- Carries one side of a robot's payload deck down to the floor plate.
- Datum: floor plate's top face and the robot's middle; y runs along the robot.
- Three deck posts land 100 mm up, 130 mm from the middle, at y -250, 0 and 250. Each has an M6 stud and a flat 13 mm seat.
- Worst load: 80 kg off centre on two posts, doubled by a jolt, so about 800 N a post.
- Cross plates, 4 mm thick, meet it: two run through at y ±184.5 to ±188.5, two close its ends at y ±297.5.
- Cables up to 8 mm thick must cross from side to side between all of these.
- At y ±98 a motor lead is held 76 mm up by an edge clip, which hangs it 6 mm below a sheet edge.
- Two per robot, 300 a year; damp, unheated space.

A plain upright web would give the posts nothing to stand on, so this is an angle: a 100 mm web with a 25 mm flange on top, bent from 4 mm S235. It welds to the floor and needs only one bend.

The post stands 10 mm outside the web. At 800 N that bends the flange with 8 N m; over some 40 mm of its length this is about 75 MPa. Clinch nuts in 8.7 mm holes give the M6 studs a full thread. These holes start only 1.7 mm from the bend, which would pull them oval, so they are cut small in the flat and drilled to size after bending.

Four windows, 64 mm high, let the cables through. They leave 18 mm of height above and below, and a 30 mm pillar under the middle post. Their upper edge is 82 mm up, just where the lead clips want it.

At the through-going cross plates the web is notched 50 mm from below, so the plates slot together and locate each other for welding. The piece is symmetrical end to end and, turned round, fits the other side.

The part in FreeCAD (millimetres):

```python
"""Rail, drawn for the right side. z is counted from the ground, so the floor plate's top face is at FLOOR_Z = 256."""

import math

import FreeCAD as App
import Part
from FreeCAD import Vector

TOP_Z = 358
SKIN_T = 2
ROOF_Z = TOP_Z - SKIN_T
DECK_HOLE_X = 130
POST_Y = (-250, 0, 250)
PLATE_Z, PLATE_T, WEB_T = 252, 4, 4
FLOOR_Z = PLATE_Z + PLATE_T
RAIL_X, RAIL_FLANGE_X = 116, 141
INNER_Y = 184.5
OUTER_Y = 297.5
RAIL_WINDOW_TOP_Z = ROOF_Z - 18
SIDES = (-1, 1)


def bent_rail(thickness, radius):
    """The bent sheet, flange on top and web below; radius is inside the bend."""
    outer = radius + thickness
    bend_x, bend_z = RAIL_X + outer, ROOF_Z - outer

    def at(x, z):
        return Vector(x, -OUTER_Y, z)

    def on_bend(r):
        return at(bend_x - r * math.sqrt(0.5), bend_z + r * math.sqrt(0.5))

    flange_top, flange_bottom = at(RAIL_FLANGE_X, ROOF_Z), at(RAIL_FLANGE_X, ROOF_Z - thickness)
    web_out, web_in = at(RAIL_X, FLOOR_Z), at(RAIL_X + thickness, FLOOR_Z)
    outer_top, outer_side = at(bend_x, ROOF_Z), at(RAIL_X, bend_z)
    inner_top, inner_side = at(bend_x, ROOF_Z - thickness), at(RAIL_X + thickness, bend_z)
    curves = [
        Part.LineSegment(flange_top, outer_top),
        Part.Arc(outer_top, on_bend(outer), outer_side),
        Part.LineSegment(outer_side, web_out),
        Part.LineSegment(web_out, web_in),
        Part.LineSegment(web_in, inner_side),
        Part.Arc(inner_side, on_bend(radius), inner_top),
        Part.LineSegment(inner_top, flange_bottom),
        Part.LineSegment(flange_bottom, flange_top),
    ]
    section = Part.Face(Part.Wire([c.toShape() for c in curves]))
    return section.extrude(Vector(0, 2 * OUTER_Y, 0))


def block(xs, ys, zs):
    sizes = [abs(b - a) for a, b in (xs, ys, zs)]
    return Part.makeBox(*sizes, Vector(min(xs), min(ys), min(zs)))


DOWN = Vector(0, 0, -1)


def window(x, ys, zs, thickness):
    box = block((x, x + thickness), ys, zs)
    corners = [e for e in box.Edges if e.BoundBox.XLength > thickness / 2]
    return box.makeFillet(12, corners)


cuts = []
for s in SIDES:
    for ys in ((15, 160), (203, 282)):
        cuts.append(window(RAIL_X, [s * y for y in ys], (FLOOR_Z + 18, RAIL_WINDOW_TOP_Z), WEB_T))
    cuts.append(block((RAIL_X, RAIL_X + WEB_T), (s * (INNER_Y - 0.15), s * (INNER_Y + WEB_T + 0.15)), (FLOOR_Z, FLOOR_Z + 50)))
for y in POST_Y:
    cuts.append(Part.makeCylinder(8.7 / 2, WEB_T, Vector(DECK_HOLE_X, y, ROOF_Z), DOWN))

rail = bent_rail(WEB_T, WEB_T)
for tool in cuts:
    rail = rail.cut(tool)

result = rail.removeSplitter()
Part.show(result)
```
